A toy's small motor has a smooth 0.8 mm shaft that reaches 4 mm from its face, past a bearing boss 0.5 mm high, and needs a worm that turns a 24-tooth acetal wheel of module 0.3 once in 24 turns. The wheel's axis crosses 4.2 mm from the motor's face and 5.35 mm from the shaft's axis, and a housing boss limits the room to 6 mm from that face. It runs greased at 12,000 rpm with up to 0.2 mN m and 0.7 N of thrust either way, and 200,000 are needed a year.

One turn per tooth means a single start, with a lead of π × 0.3 = 0.94 mm. A pitch diameter of 3.4 mm fits the given centres with 0.05 mm to spare and leaves 0.9 mm of wall round the bore. Acetal is slippery and moulds such small threads well, but on an acetal wheel it wears faster than on nylon. At 2.1 m/s the pair depends on its grease, so its wear must be tested. The mould parts along the worm's axis, and a slide carries the pin for the bore.

The worm is 4.7 mm long and starts 0.8 mm from the motor's face, 0.3 mm clear of the boss. The wheel meets it just beyond the shaft's end, so the last 1.2 mm is solid.

Only the press fit holds it. The bore is 0.76 ± 0.03 mm, so it grips by 0.01 to 0.07 mm. Even the loosest fit presses with about 20 MPa on 6 mm², which at a friction of 0.15 holds some 18 N when new. The cost is a bore stretched by 5 %, or nearly 10 % at its tightest, so creep must be tested.

CAD program (build123d, mm):

```python
"""Worm. Its far end lies on z = 0, and the motor's face on z = 5.5."""

import math
from build123d import *

WALL = 1.2
MODULE = 0.3
PINION_TEETH = 10
GEAR_TEETH = 25
BACKLASH = 0.05
WORM_PD = 3.4
WORM_L = 4.7
WORM_BORE = 0.76
AXLE_Z = 6
GEAR_SLANT = 140
SPUR_CENTRES = MODULE * (PINION_TEETH + GEAR_TEETH) / 2 + BACKLASH
COMPOUND_Z = AXLE_Z + SPUR_CENTRES * math.sin(math.radians(GEAR_SLANT))
MOTOR_Z = COMPOUND_Z + 4.2
WORM_Z = MOTOR_Z - 0.8 - WORM_L
FRONT = Plane.XZ
PLAN = Plane.XY
CUT = Mode.SUBTRACT


def tan(degrees):
    return math.tan(math.radians(degrees))


def side_of(a, b, bulge):
    """For the line or arc from a to b: how far a point lies outside it, and its outward direction there."""
    out = (b - a) / abs(b - a) * -1j
    if not bulge:
        return lambda p: (((p - a) / out).real, out)
    radius = (abs(b - a) ** 2 / 4 + bulge**2) / (2 * bulge)
    centre, way = (a + b) / 2 + out * (bulge - radius), math.copysign(1, bulge)
    return lambda p: (way * abs(p - centre) - radius, way * (p - centre) / abs(p - centre))


def meeting(first, second, near, inset):
    """Where two sides meet once both are moved in by inset."""
    for _ in range(12):
        (d1, n1), (d2, n2) = first(near), second(near)
        turn = (n2 / n1).imag
        near += 1j * ((d1 + inset) * n2 - (d2 + inset) * n1) / turn if abs(turn) > 0.02 else -(d1 + inset) * n1
    return near


def outline(corners, inset=0.0):
    """A face through corners (x, y, corner radius, bulge of the next side); bulges and insets need them anticlockwise."""
    corners = [(complex(c[0], c[1]), *(*c, 0, 0)[2:4]) for c in corners]
    sides = [side_of(a[0], b[0], a[2]) for a, b in zip(corners, corners[1:] + corners[:1])]
    bends = []
    for k, (point, radius, _) in enumerate(corners):
        before, after = sides[k - 1], sides[k]
        way = math.copysign(1, (after(point)[1] / before(point)[1]).imag)
        radius = radius and way * max(radius - way * inset, 0.1)
        centre = meeting(before, after, point, inset + radius)
        n1, n2 = before(centre)[1], after(centre)[1]
        bends.append([centre + radius * n for n in (n1, (n1 + n2) / abs(n1 + n2), n2)])
    spots = lambda *points: [(p.real, p.imag) for p in points]
    edges = []
    for (_, radius, bulge), side, bend, following in zip(corners, sides, bends, bends[1:] + bends[:1]):
        a, b = bend[2], following[0]
        crest = (a + b) / 2 + 1j * (a - b) / abs(a - b) * bulge
        off, out = side(crest)
        edges += [Edge.make_three_point_arc(*spots(*bend))] if radius else []
        edges.append(Edge.make_three_point_arc(*spots(a, crest - (off + inset) * out, b)) if bulge else Edge.make_line(*spots(a, b)))
    return Face(Wire(edges))


def rod(plane, at, d, start, end, draft=0.0):
    """A round of diameter d at depth start, running to depth end."""
    base = Plane(plane.from_local_coords((*at, start)), plane.x_dir, plane.z_dir * (end - start))
    length = abs(end - start)
    return Solid.make_cone(d / 2, d / 2 - length * tan(draft), length, base) if draft else Solid.make_cylinder(d / 2, length, base)


def turned(corners, plane=PLAN, at=(0, 0)):
    """A profile of (radius, depth) revolved about the plane's normal."""
    origin = plane.from_local_coords((*at, 0))
    return Solid.revolve(Plane(origin, plane.x_dir, -plane.y_dir) * outline(corners), 360, Axis(origin, plane.z_dir))


def peg(*sizes, mode=Mode.ADD, **more):
    """Feature: a boss, or with mode CUT a hole."""
    add(rod(*sizes, **more), mode=mode)


def socket(plane, at, d, start, end, draft=0.0):
    """Feature: a hole with a lead-in at its mouth; with a draft, d holds half way down."""
    lead, taper = math.copysign(0.3, end - start), abs(end - start) / 2 * tan(draft)
    add(turned([(0, start), (d / 2 + taper + 0.15, start), (d / 2 + taper, start + lead), (d / 2 - taper, end), (0, end)], plane, at), mode=CUT)


lead, tip, root = math.pi * MODULE, WORM_PD / 2 + MODULE, WORM_PD / 2 - 1.25 * MODULE
gap = lambda r: lead / 4 + 0.03 + (r - WORM_PD / 2) * tan(20)
groove = FRONT * outline([(root, -gap(root)), (tip + 0.1, -gap(tip + 0.1)), (tip + 0.1, gap(tip + 0.1)), (root, gap(root))])
one_turn = Solid.sweep(groove, Wire([Edge.make_helix(lead, lead, root)]), is_frenet=True).rotate(Axis.Z, 90)
with BuildPart() as worm:
    peg(PLAN, (0, 0), 2 * tip, 0, WORM_L)
    for k in range(-3, 5):
        add(one_turn.translate((0, 0, COMPOUND_Z - WORM_Z + k * lead)), mode=CUT)
    socket(PLAN, (0, 0), WORM_BORE, WORM_L, WALL)

result = worm.part
```
